Children will pull on the lead of this robot motor, and its solder joints mustn't feel it. The lead is two wires in a shrunk sleeve, 3.5 mm across, whose adhesive lining bonds it to them. It leaves through a 2.2 mm wall, in a round 4.3 mm seat split across its middle between two case halves that are screwed together.

Taking the wall's inner face as zero, the sleeve begins 0.2 mm into the wall and runs outward; only the two insulated wires continue inside. Inside the case, a component begins 4.4 mm from the lead's axis. The part is threaded onto the lead before the case is closed, and must hold a 20 N tug indoors, also after the motor has warmed it. Plan for 100,000 a year.

Closing the case can do the gripping, so the part is a soft ring that the two halves squeeze. TPU is elastic enough for that and can be injection moulded, drawn along the bore.

The neck is 4.8 mm across, so the 4.3 mm seat squeezes it by 0.5 mm. Inside, the bore is 3.45 mm, close on the sleeve, but narrows to a waist of 2.9 mm from 0.3 to 1.9 mm into the wall. There the squeeze presses it into the sleeve, and cones on both sides let the lead thread through.

A flange 7.4 mm across and 1.5 mm thick lies against the wall's inner face and takes the pull. It stays 0.7 mm clear of the component. Its mouth flares by 0.6 mm, so the wires don't bend over an edge. Outside, the neck stands 0.5 mm proud.

The grip is estimated at 25 N with loose tolerances and after warmth, not far above the 20 N, so it needs a pull test.

The model, in CadQuery:

```python
"""Grommet. Strain relief, threaded onto the sleeve: the halves squeeze its waist into the lead, and its flange takes a pull to the tail wall."""

import cadquery as cq

wall = 2.2
lead_in = 0.3
grommet_d, grommet_proud = 4.8, 0.5
grommet_flange_d = 7.4
grommet_flange = 1.5
grommet_bore = 3.45
grommet_flare = 0.6
grommet_waist_d, grommet_waist_z = 2.9, wall - lead_in  # a waist within the tail wall bites into the lead


def turned(points):
    """A solid of revolution about z from (radius, z) corners."""
    return cq.Workplane("XZ").polyline(points).close().revolve(360, (0, 0), (0, 1))


r, end_z = grommet_bore / 2, wall + grommet_proud

result = turned([(r + grommet_flare, -grommet_flange), (grommet_flange_d / 2, -grommet_flange), (grommet_flange_d / 2, 0), (grommet_d / 2, 0),
               (grommet_d / 2, end_z), (r, end_z), (grommet_waist_d / 2, grommet_waist_z), (grommet_waist_d / 2, lead_in), (r, 0)])
```
